- Carries two folding blades on a drone's motor.
- Datum: the motor's top face on the rotor's axis, z up. A round head, 16 mm across and 2 mm high, stands there and sets the centre. Four M3 threads are at (±11.5, ±11), 5.5 mm deep.
- Blade bolts: M5 x 25, at y = ±40, with their heads on a 4 mm strap whose underside is at z = 23.
- Round each bolt: a clamped bush, 8 mm across and 12 mm long, and a wave spring, 12 mm across and 2 mm high when fitted. The spring presses a 16 mm washer under the blade's root.
- Roots are 24 mm across and 9 mm thick. They are round inboard of the bolt; outboard, their flanks run straight and parallel for 7 mm and then slant inward. Blades fold 94° from open and must stop there.
- At 3,900 rpm: 150 N thrust in all, 6 N m, and a pull of about 1.7 kN per blade.
- 18,000 a year; each is balanced together with its blades.

Thrust and pull repeat for the hub's whole life, so I forge it in 6061-T6 and mill only the working faces.

The foot is 4.5 mm thick, which lets M3 x 10 screws fill the motor's 5.5 mm threads. Foot and 16.04 mm pilot are cut in one set-up, so the propeller runs true.

Each blade's 75 N acts about 267 mm out, or 19 N m just beyond the screws. The foot there is 19 mm wide, and a tapered web rises to 10.8 mm. The blade's pull acts at z = 18, 14.5 mm above that section's centroid, and bends it the other way with 25 N m. Even without help from the strap, the web's top then sees about 70 MPa: 52 from the 6 N m left over and 16 from the pull itself. This load repeats, so I hold it against the fatigue strength of 6061-T6, about 97 MPa, and not against the yield of 276.

The bolt bosses end at z = 12.8. A 12.3 mm recess goes down to z = 11, so it centres the spring, and the bush stands on its floor to reach the strap at z = 23. The M5 threads below have 9 mm of engagement. Posts inboard of the roots, 22 mm high, stop the folded blades. At 94° the end of a root's straight flank comes to y = 40 − 12 cos 4° − 7 sin 4° = 27.54, and meets the post there. With a gap of 0.3 mm a blade would run on to about 97°, and two blades folded to the same side would then foul each other at the tips. A tenth of a millimetre here is about a degree, too fine for a forged face. So I forge the posts' outer faces with 0.5 to 1 mm to spare and mill them upright at y = ±27.54, from z = 13 up.

CAD program (CadQuery, mm):

```python
"""Propeller hub. Its foot is faced and its pilot bored in one set-up, so that the propeller runs true on the shaft's head."""

import math
import cadquery as cq

FORGE_DRAFT = 3
CLEAR = {3: 3.4, 4: 4.5, 5: 5.5}  # ISO 273 medium
LEAD_IN = 0.4
BELL_TOP = 41
SHAFT_HEAD_D = 16
SHAFT_HEAD_H = 2
HUB_SCREWS, HUB_W, HUB_FOOT, HUB_SEAT = (11.5, 11), 18, 4.5, 12.8
BLADE_BOLT_R = 40
ROOT_D = 24
ROOT_FLANK = 7  # the straight part, outboard of the bolt
ROOT_T = 9
WASHER_T = 0.5
SPRING_D = 12
SPRING_FITTED = 2
SPRING_SEAT = 11
HUB_PILOT_D, SPRING_SEAT_D = SHAFT_HEAD_D + 0.04, SPRING_D + 0.3
FORGE_STOCK = 1
BLADE_STOW = 94
SIDES = (1, -1)


def sin(degrees):
    return math.sin(math.radians(degrees))


def cos(degrees):
    return math.cos(math.radians(degrees))


def level(z):
    return cq.Workplane("XY", origin=(0, 0, z))


def drafted(width, y0, y1, height, radius):
    """A rounded block from y0 to y1, narrowing upward by the forging draft."""
    outline = cq.Sketch().push([(0, (y0 + y1) / 2)]).rect(width, y1 - y0).reset().vertices().fillet(radius)
    return level(0).placeSketch(outline).extrude(height, taper=FORGE_DRAFT)


def holes(places, z, d, depth):
    return level(z).pushPoints(places).circle(d / 2).extrude(depth)


BLADE_Z = BELL_TOP + SPRING_SEAT + SPRING_FITTED + WASHER_T + ROOT_T / 2
STRAP_Z = BLADE_Z + ROOT_T / 2 + WASHER_T
STOP_Y = BLADE_BOLT_R - ROOT_D / 2 * cos(BLADE_STOW - 90) - ROOT_FLANK * sin(BLADE_STOW - 90)  # the end of a stowed blade's flank


def hub_forging():
    half, top = HUB_W / 2, STRAP_Z - BELL_TOP - 1
    ridge = level(0).rect(2 * 2.4, 2 * (BLADE_BOLT_R - 5)).extrude(HUB_SEAT - 2, taper=FORGE_DRAFT)
    # the blades' seats, and posts that stop the stowed blades, with stock on their outer faces
    seat = drafted(HUB_W - 1, STOP_Y - 6, BLADE_BOLT_R + half - 0.5, HUB_SEAT, half - 1)
    post = drafted(HUB_W - 0.4, STOP_Y - 7, STOP_Y + 1.7, top, 2.5)
    end = seat.union(post)

    # the foot's outline, taken from an upright blank
    foot = level(-FORGE_STOCK)
    lugs = foot.pushPoints([(0, s * HUB_SCREWS[1]) for s in SIDES]).slot2D(2 * HUB_SCREWS[0] + 10, 10).extrude(HUB_FOOT)
    blank = (
        level(-FORGE_STOCK)
        .slot2D(2 * BLADE_BOLT_R + HUB_W + 1, HUB_W + 1, 90)
        .extrude(HUB_FOOT)
        .union(lugs)
        .union(level(-FORGE_STOCK).circle(SHAFT_HEAD_D / 2 + 4).extrude(HUB_FOOT))
        .edges("|Z")
        .filter(lambda e: HUB_SCREWS[1] < abs(e.Center().y) < STOP_Y and abs(e.Center().x) < HUB_SCREWS[0] - 1)
        .fillet(1.5)
    )
    return (
        blank.faces("<Z")
        .wires()
        .toPending()
        .extrude(HUB_FOOT + FORGE_STOCK, combine=False, taper=FORGE_DRAFT)
        .union(ridge)
        .union(end)
        .union(end.mirror("XZ"))
    )


pilot = HUB_PILOT_D / 2
pilot_bore = (
    cq.Workplane("XZ")
    .polyline([(0, 0), (pilot + LEAD_IN, 0), (pilot, LEAD_IN), (pilot, SHAFT_HEAD_H + 0.2), (0, SHAFT_HEAD_H + 0.2)])
    .close()
    .revolve(360, (0, 0, 0), (0, 1, 0))
)
screws = [(sx * HUB_SCREWS[0], sy * HUB_SCREWS[1]) for sx in SIDES for sy in SIDES]
bolts = [(0, s * BLADE_BOLT_R) for s in SIDES]

hub = (
    hub_forging()
    .cut(level(0).rect(100, 150).extrude(-2 * FORGE_STOCK))
    .cut(pilot_bore)
    .cut(holes(screws, 0, CLEAR[3], HUB_FOOT))
    .cut(holes(bolts, SPRING_SEAT, SPRING_SEAT_D, HUB_SEAT - SPRING_SEAT))
    .cut(holes(bolts, 0, 5, SPRING_SEAT))
)

# the posts' outer faces, milled upright just clear of the seats
milled = (
    level(HUB_SEAT + 0.2)
    .pushPoints([(0, s * (STOP_Y + BLADE_BOLT_R) / 2) for s in SIDES])
    .rect(HUB_W, BLADE_BOLT_R - STOP_Y)
    .extrude(STRAP_Z - BELL_TOP - HUB_SEAT - 0.2)
)

result = hub.cut(milled)
```
